Where the cable leaves its plug it will be bent hard to one side, and without help it would kink at the housing's edge. This part spreads that bend.

The jacket is 9.0 mm across. The housing's rear wall is 1.2 mm thick, with an 11.4 mm hole. Just inside it there is a space 2.6 mm long, 18 mm wide and 13 mm high, centred on the cable. The housing is in two halves that close round the cable, so the part can be trapped there. Outside, there is 37 mm behind the wall.

It is threaded over the cable from the open end before the plug is fitted, and must slide back out of the way meanwhile. It shouldn't turn in the housing or gape at its far end. Dry rooms; 200,000 a year.

It has to flex with the cable, so I mould it in TPE, round a core pin that forms the bore.

A 15 × 12.4 mm flange, 2 mm thick, sits in the space behind the wall. The closing halves trap it, with no glue, and its flat sides keep it from turning. An 11.4 mm neck fills the hole.

Outside, the body is 26.5 mm long and tapers from 15 to 12.3 mm, so it is stiffest at the wall. Seven pairs of slots, 1.3 mm wide, cut it into rings. Two bridges, 3.5 mm wide, join each ring to the next, and each pair is turned by 90° from the last, so the boot bends in every direction.

The bore is 9.3 mm, which slides on the jacket. Only the last 4 mm narrows, to 8.5 mm, to hug the cable. Tapers at both ends of that grip help it slide on and back.

The model, in FreeCAD:

```python
"""Boot. Along y, with the housing's rear face at the origin."""

import FreeCAD as App
import Part
from FreeCAD import Vector

GAP = 0.1
CORNER_R = 0.8
BOOT_L, BOOT_ROOT_D, BOOT_END_D = 26.5, 15, 12.3
BOOT_SLOTS, BOOT_SLOT_PITCH, BOOT_SLOT_W, BOOT_WEB = 7, 3.4, 1.3, 3.5
BOOT_NECK_D, BOOT_BORE_D, BOOT_GRIP_D, BOOT_GRIP_L, BOOT_LEAD = 11.4, 9.3, 8.5, 4, 0.7  # the bore slides on the jacket, and only its end hugs it
CUFF_W, CUFF_H, CUFF_R, CUFF_T, CUFF_Y = 15, 12.4, 4, 2, -3.5  # the flange inside the housing that holds the boot

ORIGIN, Y_AXIS = Vector(0, 0, 0), Vector(0, 1, 0)


def turned(points):
    """The solid that half a section in the xy plane sweeps about y."""
    outline = Part.makePolygon([Vector(x, y, 0) for x, y in points + points[:1]])
    return Part.Face(outline).revolve(ORIGIN, Y_AXIS, 360)


def boot_bore():
    """Half its section, with a lead-in at the end that goes on first."""
    bore, grip, start = BOOT_BORE_D / 2, BOOT_GRIP_D / 2, BOOT_L - BOOT_GRIP_L
    return [(0, CUFF_Y), (bore + GAP, CUFF_Y), (bore, start - BOOT_LEAD), (grip, start), (grip, BOOT_L - BOOT_LEAD), (bore, BOOT_L), (0, BOOT_L)]


boot = turned([(0, CUFF_Y), (BOOT_NECK_D / 2, CUFF_Y), (BOOT_NECK_D / 2, 0), (BOOT_ROOT_D / 2, 0), (BOOT_END_D / 2, BOOT_L), (0, BOOT_L)])
boot = boot.makeFillet(CORNER_R, [e for e in boot.Edges if abs(e.CenterOfMass.y - BOOT_L) < 1e-6])

cuff = Part.makeBox(CUFF_W, CUFF_T, CUFF_H, Vector(-CUFF_W / 2, CUFF_Y, -CUFF_H / 2))
cuff = cuff.makeFillet(CUFF_R, [e for e in cuff.Edges if abs(e.tangentAt(e.FirstParameter).y) > 0.9])
bore = turned(boot_bore())
boot = boot.fuse(cuff).removeSplitter().cut(bore)

for k in range(BOOT_SLOTS):  # pairs of slots, each a quarter turn from the last
    y = BOOT_L - (k + 1) * BOOT_SLOT_PITCH + BOOT_SLOT_W / 2
    slot = Part.makeBox(BOOT_ROOT_D, BOOT_SLOT_W, BOOT_ROOT_D, Vector(BOOT_WEB / 2, y, -BOOT_ROOT_D / 2))
    for angle in (90 * k, 90 * k + 180):
        boot = boot.cut(slot.rotated(ORIGIN, Y_AXIS, angle))

result = boot.removeSplitter()
Part.show(result)
```
